Each end of a gantry beam stands on a pedestal. A folded cover wraps three of the pedestal's sides; the fourth, facing the cutting table, is open because the beam passes out there. Close it against sparks. You also carry a small sheet box of about 2 kg that shields a limit switch.

Measure back from the cover's front face, and up from the floor. The cover is 400 mm deep and ends at 945 mm; the saddle's covers below end at 561 mm. The beam occupies 40 to 280 mm, with its underside at 870 mm. The pedestal's head has M5 threads at 80 and 320 mm, height 800 mm. The box hangs from M4 screws at 95 and 335 mm, height 651 mm, put in from the table side. The panel must come off with the beam in place. Two a machine, one per side, 80 a year.

With the beam in place, the panel can only leave downwards and sideways, so the beam's opening has to be a notch open at the top. That allows a flat sheet: 2 mm DC01, laser-cut and powder coated, with no bends.

It is 400 mm wide and runs from 561.5 to 945 mm, 0.5 mm above the saddle's covers. The notch is 246 mm wide and starts at 867 mm, which leaves at least 3 mm round the beam, so the two never rub. A 37 mm strip remains in front of the beam and 117 mm behind.

Two 5.5 mm holes at 800 mm hang the panel on the pedestal's head. The edges of the folded cover stand behind it and keep the lower part from swinging in. Two 5.4 mm holes take self-clinching M4 nuts for the switch box. As the blank is flat, it serves both sides; only the face that the nuts are pressed into changes.

The part in CadQuery (millimetres):

```python
"""Pedestal panel. y runs back, with the cover's front face at y = 120; z runs up from the floor."""

import cadquery as cq

SHEET = 2  # all covers; their inside bend radius is the same
CLEAR = {3: 3.4, 4: 4.5, 5: 5.5, 6: 6.6, 8: 9, 10: 11, 12: 13.5, 16: 17.5}
CLINCH_HOLE = 5.4  # takes an M4 self-clinching nut
SADDLE_W = 250
PEDESTAL_Y, PEDESTAL_PLATE, PEDESTAL_T = 320, (SADDLE_W, 396), 19.5
PEDESTAL_TOP = 810
COVER_TOP = 561
PEDESTAL_COVER_TOP = 945
COVER_GAP = 0.5
PANEL_SCREWS = 240
SWITCH_BOX_Y = 335
SWITCH_BOX_TOP = 635
SWITCH_BOX_LIP = 26
BEAM_Y = 160
BEAM_Z = 870
BEAM_D = 240


def block(ys, zs):
    """A block as thick as the sheet, centred on x = 0."""
    return (
        cq.Workplane("YZ", origin=(0, ys[0], zs[0]))
        .rect(ys[1] - ys[0], zs[1] - zs[0], centered=False)
        .extrude(SHEET / 2, both=True)
    )


def span(size, middle=0):
    return middle - size / 2, middle + size / 2


def holes(d, y, z):
    """A pair of holes through the sheet, PANEL_SCREWS apart about y."""
    return cq.Workplane("YZ", origin=(0, y, z)).rarray(PANEL_SCREWS, 1, 2, 1).circle(d / 2).extrude(SHEET, both=True)


PEDESTAL_FACE = PEDESTAL_PLATE[1] / 2 + SHEET
PEDESTAL_SCREW_Z = PEDESTAL_TOP - PEDESTAL_T / 2

panel = (
    block(span(2 * PEDESTAL_FACE, PEDESTAL_Y), (COVER_TOP + COVER_GAP, PEDESTAL_COVER_TOP))
    .cut(block(span(BEAM_D + 6, BEAM_Y + BEAM_D / 2), (BEAM_Z - 3, PEDESTAL_COVER_TOP)))
    .cut(holes(CLEAR[5], PEDESTAL_Y, PEDESTAL_SCREW_Z))
    .cut(holes(CLINCH_HOLE, SWITCH_BOX_Y, SWITCH_BOX_TOP + SWITCH_BOX_LIP - 10))
)

result = panel
```
